The crank handle of a hand-driven laboratory machine is hollow, and its outer end needs closing. The operator's palm rests there while turning.

- The handle is black acetal, 36 mm across at its end, with a 20 mm bore.
- The head of the handle's axle screw lies 19 mm down that bore. It stands still while the handle turns, so nothing may touch it.
- The hand presses on the end with up to 50 N.
- The closure stays on for good and turns with the handle.
- Wax shavings must find no gap, and the surface is wiped with 70% ethanol.
- Rooms of 10 to 40 °C.
- Quantity: 300 a year.

The cap is acetal like the handle, so both expand alike from 10 to 40 °C and the press fit keeps its grip. Ethanol does not harm it. At 300 a year it is turned from rod and needs no mould.

A knurled spigot holds it. It measures 20.1 mm in the 20 mm bore, and its last millimetre tapers to 19 mm so that it enters straight. It is 10 mm long, which leaves 9 mm to the axle screw's head.

The shoulder is 36 mm wide, flush with the handle, and closes the joint against wax. It also takes the palm's push: 50 N on π × (18² − 10²) = 704 mm² is 0.07 MPa, so the spigot is not driven deeper.

The outside is a shallow dome, 13 mm high, with its edge rounded to 8 mm for the palm. The spigot is turned first, and then serves to hold the cap in a collet while the dome is turned.

The part in FreeCAD (millimetres):

```python
"""Handle cap."""

import math

import FreeCAD as App
import Part
from FreeCAD import Vector

# The crown is an arc of radius 40 from the rim to the top
rim = Vector(18, 0, 9)
top = Vector(0, 0, 13)
chord = top - rim
crown_centre = (rim + top) * 0.5 + chord.cross(Vector(0, 1, 0)).normalize() * math.sqrt(40**2 - (chord.Length / 2)**2)

# The rim is rounded with radius 8, tangent to the side and to the crown
x = 18 - 8
z = crown_centre.z + math.sqrt((40 - 8)**2 - (x - crown_centre.x)**2)
round_centre = Vector(x, 0, z)
outward = (round_centre - crown_centre).normalize()
side_end = round_centre + Vector(8, 0, 0)
crown_start = round_centre + outward * 8
round_middle = round_centre + (outward + Vector(1, 0, 0)).normalize() * 8
crown_middle = crown_centre + ((crown_start + top) * 0.5 - crown_centre).normalize() * 40

# A half section (radius, z), revolved about z
lines = Part.makePolygon([
    top,
    Vector(0, 0, -10),
    Vector(9.5, 0, -10),
    Vector(10.05, 0, -9),
    Vector(10.05, 0, 0),
    Vector(18, 0, 0),
    side_end,
])
rounding = Part.Arc(side_end, round_middle, crown_start).toShape()
crown = Part.Arc(crown_start, crown_middle, top).toShape()
section = Part.Face(Part.Wire(lines.Edges + [rounding, crown]))
cap = section.revolve(Vector(0, 0, 0), Vector(0, 0, 1), 360)

result = cap
Part.show(result)
```
